Small folding scissors have one half that locks to the handle and one that the thumb works. This is the locked half. Datum: its pivot in the handle, a 3.9 mm pin; x along the shut tool, y toward the handle's back, z = 0 where the halves touch.

- The handle's wall is at z = −1.55; the other handle begins at y = −7.3.
- The thumb half turns 18 degrees on a rivet at (26, −0.2), 2.9 mm thick here, with a flush 4.2 mm head. Shut, its edge runs from (30, 0.3) to (45, 2.1). Its pad crosses our plane above y = 1.3, x = 7.2 to 14.5. It has an arc notch, 2.4 mm wide, 5.4 mm from the rivet, for a stop.
- The opening spring's lower leg must be held at y = −4 near x = 17.
- A lock tooth, x = −0.5 to 1.4, comes down to y = 4.5, and must hold at 0 and 180 degrees.

50 N at the tip; damp; 150,000 a year.

Everything here lies in one plane except two small stops, so I blank the half from 1.5 mm 420 stainless and push the stops up from the sheet as pegs, 2 mm wide and 0.9 mm high. One peg runs in the thumb half's notch and limits the swing both ways. The other carries the spring's leg.

The cutting edge runs from (30, −0.4) to (45, 1.8), so the shut edges lap by 0.7 mm at the root and 0.3 mm at the tip. From x = 31 the blade is bent 0.5 degrees toward its partner, which keeps the edges pressed together; it is drawn pressed flat. Because it flexes at every cut, it is tempered to 50 HRC.

Behind the rivet the profile dips to y = −0.8, to leave room for the thumb pad. The tang has a step that locks it shut and a notch that locks it open. A lip with an undercut on the lower edge takes a fingernail.

The model, in FreeCAD:

```python
"""Fixed scissor."""

import FreeCAD as App
import Part
from FreeCAD import Vector
from math import cos, hypot, radians, sin, tan

PIVOT_D = 4
SWING = 180
BLADE_T = 2.3
TANG_R, TANG_FLAT, TOOTH_ROOM = 5.6, 4.5, 0.2  # the tang
TOOTH_BACK, TOOTH_FRONT, TOOTH_TOP, TOOTH_LEAN = -0.5, 1.4, 7.3, 0.45  # the lock tooth, about the pivot in the handle
TOOL_T = 1.5
TOOL_BACK = -7
LIP_Y, LIP_T, NICK_L = -7.2, 0.9, 1.6


def nick(x, roof):
    """An undercut for the fingernail, behind a lip that ends at x on the tool's back."""
    return [(x - NICK_L, roof, 0.4), (x - NICK_L, LIP_Y + LIP_T, 0.4), (x, LIP_Y + LIP_T, 0.3), (x, LIP_Y, 0.4)]


SCISSOR_PIVOT, SCISSOR_RIVET_D, SCISSOR_RIVET_HEAD, RIVET_STEP = (26, -0.2), 2.5, 3.7, 0.25  # the rivet's shoulder keeps the joint free
FIXED_EDGE = [(30, -0.4), (45, 1.8)]
SCISSOR_GRIND = (0.05, 60)
FIXED_HALF = [(5.3, 4.2, 1), (7.6, -0.8, 2), (14, -0.8, 3), (21, 3.6, 3), (36, 3.2, 20), (45, 2.6, 0.3), *FIXED_EDGE[::-1], (28.6, -4, 2), *nick(26.5, -4.8)]
STRIP_T = 0.8
HAIRPIN_R = 3.6
HAIRPIN_L = 18.6
PEG_REACH = 5.4
PEG_ANGLE = 185
PEG_D = 2
PEG_H = 0.9
PEGS = [
    (SCISSOR_PIVOT[0] + PEG_REACH * cos(radians(PEG_ANGLE)), SCISSOR_PIVOT[1] + PEG_REACH * sin(radians(PEG_ANGLE))),
    (HAIRPIN_L - 1.6, -HAIRPIN_R - (STRIP_T + PEG_D) / 2),
]  # stop, and seat of the spring


def outline(corners):
    """A plate through the corners of an outline, each with its own radius if it has one."""
    points = [Vector(c[0], c[1], 0) for c in corners]
    bends = []
    for i, (point, corner) in enumerate(zip(points, corners)):
        if len(corner) == 3:
            radius = corner[2]
            back = (points[i - 1] - point).normalize()
            ahead = (points[(i + 1) % len(points)] - point).normalize()
            half_angle = back.getAngle(ahead) / 2
            reach = radius / tan(half_angle)
            middle = point + (back + ahead).normalize() * (radius / sin(half_angle) - radius)
            bends.append([point + back * reach, middle, point + ahead * reach])
        else:
            bends.append([point])
    edges = []
    for bend, following in zip(bends, bends[1:] + bends[:1]):
        if len(bend) == 3:
            edges.append(Part.Arc(*bend).toShape())
        edges.append(Part.makeLine(bend[-1], following[0]))
    return Part.Face(Part.Wire(edges)).extrude(Vector(0, 0, -TOOL_T))


def bevel(start, end, grind, after=0):
    """What is ground off the underside along an edge, run on past its end. The metal lies to its left, and the ground face slopes down from a depth at an angle."""
    z, slope = grind[0], tan(radians(grind[1]))
    dx, dy = end[0] - start[0], end[1] - start[1]
    width = (BLADE_T / 2 + 1 - z) / slope
    depth = z + width * slope
    along = Vector(dx, dy, 0).normalize()
    left = Vector(-dy, dx, 0).normalize()
    section = [(-1, slope - z), (width, -depth), (width, -depth - 1), (-1, -depth - 1)]
    points = [Vector(*start, 0) + left * x + Vector(0, 0, y) for x, y in section]
    return Part.Face(Part.makePolygon(points + points[:1])).extrude(along * (hypot(dx, dy) + after))


def tooth(room=0):
    """The lock tooth, or with room in front and below a slot that takes it. The back has no room, as it is the stop."""
    front, floor = TOOTH_FRONT + room, TANG_FLAT - room
    return [(TOOTH_BACK, floor), (front, floor), (front, TOOTH_TOP, 0.4), (TOOTH_BACK - TOOTH_LEAN, TOOTH_TOP, 0.7)]


def tool_blank(corners):
    """The plate with its tang: a step that the lock tooth holds shut, a round for it to ride on, and a lock notch whose tall flank is the stop."""
    bottom = Vector(0, 0, -TOOL_T)
    blank = Part.makeCylinder(TANG_R, TOOL_T, bottom)
    blank = blank.cut(outline([(TOOTH_BACK, TANG_FLAT), (TANG_R, TANG_FLAT), (TANG_R, TOOTH_TOP), (TOOTH_BACK - TOOTH_LEAN, TOOTH_TOP)]))
    blank = blank.fuse(outline([(0, TOOL_BACK), (0, TANG_FLAT), (3, TANG_FLAT), *corners]))
    blank = blank.cut(outline(tooth(TOOTH_ROOM)).rotated(Vector(0, 0, 0), Vector(0, 0, 1), SWING))
    return blank.cut(Part.makeCylinder(PIVOT_D / 2, TOOL_T, bottom)).removeSplitter()


half = tool_blank(FIXED_HALF)

# each pushed up from a pit
for x, y in PEGS:
    peg = Part.makeCylinder(PEG_D / 2, PEG_H, Vector(x, y, 0))
    half = half.fuse(peg).cut(peg.translated(Vector(0, 0, -TOOL_T)))

underside = Vector(*SCISSOR_PIVOT, -TOOL_T)
head_r = SCISSOR_RIVET_HEAD / 2 + RIVET_STEP
half = half.cut(Part.makeCylinder(SCISSOR_RIVET_D / 2 + RIVET_STEP, TOOL_T, underside))
half = half.cut(Part.makeCone(head_r, 0, head_r, underside))

result = half.cut(bevel(*FIXED_EDGE, SCISSOR_GRIND, after=2)).removeSplitter()
Part.show(result)
```
